This clutch shaft sits in a greased chain case and carries a wheel or, less loaded, a drive sleeve. Positions are in mm from the case's mid-plane, positive toward the wheel.

- -29 to -15: ball bearing, bore 20, kept on by a circlip
- -15 to 9: sprocket hub, bore 22, runs free when declutched
- 21 to 33: ball bearing, bore 25
- 35 to 42: seal for a 30 mm shaft
- 44 to 93: wheel hub with a 17.2 mm hexagon, kept on by a 6 mm cross pin at 58

A 12 mm push rod enters from the negative end. Its 6 mm cross pin sits at 7, engages the hub and moves 5.6 mm toward the wheel to release. Behind the rod a spring, 11 mm across, fills 13 to 40.

Torque is 110 N m through that pin. The wheel puts up to 560 N at 90, three times that on bumps. 1,000 a year.

The hexagon's root decides the material. Bumps bend it with 1,680 N x 46 mm = 77 N m, or 131 MPa at mid-flat, and the torque adds 110,000 / 924 = 119 MPa of shear. Together that is about 245 MPa before any notch, so I choose 42CrMo4.

The shaft is turned in steps of 20, 21.94, 25 and 29.95 mm, each for its own bearing, hub or seal. The shoulder at 9.2 holds the hub with 0.2 mm of play. The seats are ground, and a groove takes the circlip.

A 12 mm bore, reamed as far as position 40, guides the rod and holds the spring. The rest stays solid.

The cross pin slides in a slot 6.2 mm wide, from 4 to 16.1. Each flank takes about 6.5 kN on 30 mm², or 216 MPa, from a round pin, so the slot's surroundings are hardened. The 17 mm hexagon is milled from the 20 mm end, with a cross hole for the hub's pin.

The model, in CadQuery:

```python
"""Clutch shaft."""

import math
import cadquery as cq

NECK_FACE = 44
DOG_AT = 7
HUB_PIN_AT = 58
CLUTCH_TRAVEL = 5.6
HEX = 17


def stepped(profile, edge, inside=False):
    """The (radius, z) line of a turned profile, with its outside corners chamfered."""
    starts, steps, line = [profile[0], *(z for _, z in profile[1:])], profile[1:], []
    for k, (d, z1) in enumerate(steps):
        beside = [steps[j][0] if 0 <= j < len(steps) else None for j in (k - 1, k + 1)]
        cut = [0 if not d else edge if n is None else min(edge, abs(n - d) / 4) if (n > d) == inside else 0 for n in beside]
        sign = 1 if inside else -1
        ends = [(d / 2 + sign * cut[0], starts[k]), (d / 2, starts[k] + cut[0]), (d / 2, z1 - cut[1]), (d / 2 + sign * cut[1], z1)]
        line += [p for j, p in enumerate(ends) if j == 0 or p != ends[j - 1]]
    return line


def turn(outer, inner, edge=0.5):
    line = stepped(outer, edge) + stepped(inner, edge, True)[::-1]
    return cq.Workplane("XZ").polyline(line).close().revolve(360, (0, 0), (0, 1))


CASE_SHAFT = (-32.5, (20.01, -15), (21.94, 9.2), (25.01, 33), (29.95, NECK_FACE), (20, 88))
CIRCLIP_GROOVE = (19, -30.3, -29)  # for a circlip DIN 471 20 x 1.2
CLUTCH_BORE = (CASE_SHAFT[0], (12, 40), (0, 88))
DOG_W = 6.2
DOG_SLOT = (DOG_AT + 0.1, DOG_AT + CLUTCH_TRAVEL + 0.4)


def groove(root, z0, z1):
    return cq.Workplane("XY", origin=(0, 0, z0)).circle(root).circle(root / 2).extrude(z1 - z0)


def case_shaft(bore):
    """The hexagon carries the torque; the pin through its flats only keeps the hub on."""
    around_hexagon = (
        cq.Workplane("XY", origin=(0, 0, NECK_FACE))
        .circle(15)
        .polygon(6, 2 * HEX / math.sqrt(3))
        .extrude(CASE_SHAFT[-1][1] - NECK_FACE)
    )
    pin_hole = cq.Workplane("XZ").center(0, HUB_PIN_AT).circle(5.98 / 2).extrude(20, both=True)
    return turn(CASE_SHAFT, bore).cut(groove(*CIRCLIP_GROOVE)).cut(around_hexagon).cut(pin_hole)


dog_slot = (
    cq.Workplane("YZ")
    .center(0, sum(DOG_SLOT) / 2)
    .slot2D(DOG_SLOT[1] - DOG_SLOT[0] + DOG_W, DOG_W, 90)
    .extrude(20, both=True)
)

result = case_shaft(CLUTCH_BORE).cut(dog_slot)
```
